The last planetary stage of a small gripper drive turns its output shaft through this piece, which takes at most 115 mNm from three planets. All heights start at the top face of the shaft's upper ball bearing: the inner ring, 2.5 mm bore and 4.1 outside, must be clamped, while the outer ring, flush with it, must stay free. The shaft's knurled seat is 2.22 mm across and ends at 1.9 mm; the planets, 2.2 mm wide, begin at 2.0 and turn on 1.5 mm hardened pins, 4 mm long, evenly spaced at a radius of 4.16. A housing with a 12 mm bore is later lowered over the piece. It runs in grease, and 500 are needed a year.

Everything here is round or drilled, so it is turned from 42CrMo4 bar and reamed for the shaft and the three pins.

The disc is 11.8 mm across, which passes the 12 mm bore and still leaves 1 mm of steel outside each pin hole. It is 1.7 mm thick. A hub 4 mm across stands 0.2 mm proud towards the bearing, so it presses on the inner ring alone and the disc clears the outer one. Together they fill the 1.9 mm of shaft seat.

The bores are 2.2 mm for the shaft and 1.48 mm for the pins, both 0.02 under size for a press fit. Each pin carries 115 / 3 / 4.16 = 9.2 N, centred 1.2 mm above the face. The pins stand out by 2.3 mm, enough for the planet's full width. Countersinks lead shaft and pins in.

CAD program (build123d, mm):

```python
"""Output carrier, drawn upside down: z = 0 is the face towards the planets, 1.9 above the bearing, and z runs towards the bearing."""

from math import cos, pi, sin
from typing import NamedTuple
from build123d import *

UPSIDE_DOWN = (180, 0, 0)
HOLE_EDGE = 0.15
BACKLASH = 0.03


class Gear(NamedTuple):
    module: float
    teeth: int
    pressure_angle: float
    shift: float = 0
    backlash: float = BACKLASH

    @property
    def pitch_r(self):
        return self.module * self.teeth / 2

    @property
    def tip_r(self):
        return self.pitch_r + self.module * (1 + self.shift)

    @property
    def root_r(self):
        return self.tip_r - 2.25 * self.module


MODULE, PLANETS, PRESSURE_ANGLE = 0.3, 3, 20
SUN = Gear(MODULE, 9, PRESSURE_ANGLE, 0.4, 0)
PLANET = Gear(MODULE, 18, PRESSURE_ANGLE)
ORBIT_R = SUN.pitch_r + PLANET.pitch_r + 0.11
PRESS = 0.02
ABUTMENT_D = 4
CARRIER_D = 11.8
CARRIER_T = 1.7
OUTPUT_HUB_H = 0.2
OUTPUT_BORE = 2.2
AXLE_D = 1.5
AXLES = [(ORBIT_R * cos(2 * pi * k / PLANETS), ORBIT_R * sin(2 * pi * k / PLANETS)) for k in range(PLANETS)]
bore = OUTPUT_BORE
height = CARRIER_T + OUTPUT_HUB_H

with BuildPart() as carrier:
    with BuildSketch():
        Circle(CARRIER_D / 2)
    extrude(amount=CARRIER_T)
    with BuildSketch():
        Circle(ABUTMENT_D / 2)
    extrude(amount=height)
    with Locations((0, 0, height)):
        CounterSinkHole(bore / 2, bore / 2 + HOLE_EDGE, counter_sink_angle=90)
    with Locations([Location((x, y, 0), UPSIDE_DOWN) for x, y in AXLES]):
        CounterSinkHole((AXLE_D - PRESS) / 2, AXLE_D / 2 + HOLE_EDGE, counter_sink_angle=90)

result = carrier.part
```
